This carriage body runs inside a slotted beam and carries a swivelling head in front of it. The datum is the guide rod's axis, with x = 0 at the swivel. Two ball bushings, 21 mm across with circlip grooves 20.4 mm apart, ride on the rod. A rail block below has its top at z = −20, is 27 mm wide, and has four M3 threads on a 20 mm square centred at x = −3. The head's yoke bolts on 21 mm in front with M4 screws at x = ±31, z = −5 and 3 mm dowels at x = ±24.5, z = −7. It is reached through a slot from z = −12 to 26 in the beam's wall, 17 to 20 mm in front. On top, at z = 12, M3 screws hold a belt clamp at x = −24 and 18, 12.5 mm in front, and a cable clamp at x = −38.0 and −23.9, 26.5 and 12.4 mm behind. The beam's back wall is 32 mm behind. A 50 N sideways push acts 222 mm below the rod. 200 a year.

Bushings, rail block and yoke must stay true to each other, so one piece of 6061-T6 is milled for all of them and anodised, with the fits masked.

A 7 mm sole lies on the rail block, and a 2 mm lip along its front edge squares it to the block's side. Two lugs rise from the sole. Each is 20.3 mm long, to sit between a bushing's circlips with 0.1 mm of play. Their 21.02 mm bores are cut in one pass, so the bushings line up; their centres are 56 mm apart. A bushing goes in at each end, so the bore's mouths at x = −41.15 and x = 35.15 both have a 0.4 mm lead-in.

From each lug a neck 18 mm high passes through the slot and ends 1 mm proud of the beam. The push works to prise the yoke off the necks' lower edge: 50 × 211 / 6 = 1,760 N, or 880 N for each M4 screw, whose hole has 7.2 mm of thread. One lug carries a 10 mm thick bed to the rear for the cable clamp.

The model, in FreeCAD:

```python
"""X slider. The origin lies on the swivel's axis, 40 in front of the rod's axis and 45 below it; y points to the rear."""

import FreeCAD as App
import Part
from FreeCAD import Vector

PITCH = {2.5: 0.45, 3: 0.5, 4: 0.7, 5: 0.8}
CLEAR = {2.5: 2.9, 3: 3.4, 4: 4.5, 5: 5.5}
DOWEL = 3
SLIP, PRESS, LEAD_IN = 0.02, -0.02, 0.4  # reamed and bored seats
BEAM_Z = (4, 83)
BEAM_FLOOR = 8
RAIL_Y = 40
RAIL_Z = BEAM_Z[0] + BEAM_FLOOR
ROD = (40, 45)
FLAT_Y = 64
STRAP_PITCH = 20
BUSHING_D = 21
BUSHING_X = (-31, 25)
RUNNER_X = sum(BUSHING_X) / 2
RUNNER_SIZE = (45.4, 27, 10)
RUNNER_H = 13
RUNNER_HOLES = (20, 20)
SOLE_Z, SOLE_T, SOLE_KEY = RAIL_Z + RUNNER_H, 7, 2
LUG_W, LUG_TOP, LUG_Y, BED_BACK, BED_T = 20.3, 57, (24, 53), 70.5, 10
JOINT_Y, NECK_Z, JOINT_THREAD, JOINT_PIN_DEEP, LUG_THREAD = 19, (34, 52), 7.2, 7.5, 6.5
JOINT_SCREWS, JOINT_DOWELS = [(-31, 40), (31, 40)], [(-24.5, 38), (24.5, 38)]
CLAMP_SCREWS = [(RUNNER_X + s * 21, 27.5) for s in (-1, 1)]
FOLD_X, FOLD_ROOM = -35.5, 1  # the flat cable runs forward beside the belt clamp's foot, and its clamp stands off the crease
RIGHT, REAR, UP = Vector(1, 0, 0), Vector(0, 1, 0), Vector(0, 0, 1)


def across_x(x, points):
    """Points (y, z) in the plane at x."""
    return [Vector(x, y, z) for y, z in points]


def across_y(y, points):
    """Points (x, z) in the plane at y."""
    return [Vector(x, y, z) for x, z in points]


def level(z, points):
    return [Vector(x, y, z) for x, y in points]


def grid(centre, size):
    return [(centre[0] + i * size[0] / 2, centre[1] + j * size[1] / 2) for i in (-1, 1) for j in (-1, 1)]


def block(xs, ys, zs):
    return Part.makeBox(xs[1] - xs[0], ys[1] - ys[0], zs[1] - zs[0], Vector(xs[0], ys[0], zs[0]))


def holes(points, way, d, length):
    """Cylinders that start at the points and run along way."""
    return [Part.makeCylinder(d / 2, length, point, way) for point in points]


def drill_depth(m, thread):
    return round(thread + 2 * PITCH[m], 1)


def tapped(points, way, m, thread):
    """Blind threads, with the core hole two pitches deeper."""
    return holes(points, way, m, thread) + holes(points, way, m - PITCH[m], drill_depth(m, thread))


def lead_ins(points, way, d):
    return [Part.makeCone(d / 2 + LEAD_IN, d / 2, LEAD_IN, point, way) for point in points]


def seats(points, way, d, length):
    """Holes that fit, with a lead-in where they start."""
    return holes(points, way, d, length) + lead_ins(points, way, d)


def blind_seats(points, way, d, length):
    """Reamed holes that end in their drill's hole."""
    return seats(points, way, d, length) + holes(points, way, round(d - 0.2, 1), length + 0.6)


STRAP_HOLES = [(s * STRAP_PITCH / 2, 0) for s in (-1, 1)]
LUGS = [(x - LUG_W / 2, x + LUG_W / 2) for x in BUSHING_X]
RUNNER_SCREWS, KEY_BACK = grid((RUNNER_X, RAIL_Y), RUNNER_HOLES), RAIL_Y - RUNNER_SIZE[1] / 2
# the flat cable is folded once here, from its run along the beam to forward
FOLD_STRAP = App.Placement(Vector(FOLD_X + FOLD_ROOM, FLAT_Y - FOLD_ROOM, 0), App.Rotation(UP, -45))
FLAG_POINTS = [FOLD_STRAP.multVec(Vector(STRAP_PITCH / 4 + x, y, 0)) for x, y in STRAP_HOLES]
FLAG_SCREWS = [(point.x, point.y) for point in FLAG_POINTS]

ends = (LUGS[0][0], LUGS[1][1])
blocks = [
    block(ends, LUG_Y, (SOLE_Z, SOLE_Z + SOLE_T)),
    block(ends, (LUG_Y[0], KEY_BACK), (SOLE_Z - SOLE_KEY, SOLE_Z)),
]
for lug in LUGS:
    blocks.append(block(lug, LUG_Y, (SOLE_Z, LUG_TOP)))
    blocks.append(block(lug, (JOINT_Y, LUG_Y[0]), NECK_Z))
blocks.append(block(LUGS[0], (LUG_Y[1], BED_BACK), (LUG_TOP - BED_T, LUG_TOP)))
body = blocks[0].multiFuse(blocks[1:]).removeSplitter()

cuts = seats(across_x(ends[0], [ROD]), RIGHT, BUSHING_D + SLIP, ends[1] - ends[0])
cuts += lead_ins(across_x(ends[1], [ROD]), -RIGHT, BUSHING_D + SLIP)
cuts += holes(level(SOLE_Z, RUNNER_SCREWS), UP, CLEAR[3], SOLE_T)
cuts += tapped(across_y(JOINT_Y, JOINT_SCREWS), REAR, 4, JOINT_THREAD)
cuts += blind_seats(across_y(JOINT_Y, JOINT_DOWELS), REAR, DOWEL + PRESS, JOINT_PIN_DEEP)
cuts += tapped(level(LUG_TOP, CLAMP_SCREWS + FLAG_SCREWS), -UP, 3, LUG_THREAD)
for tool in cuts:
    body = body.cut(tool)

result = body.removeSplitter()
Part.show(result)
```
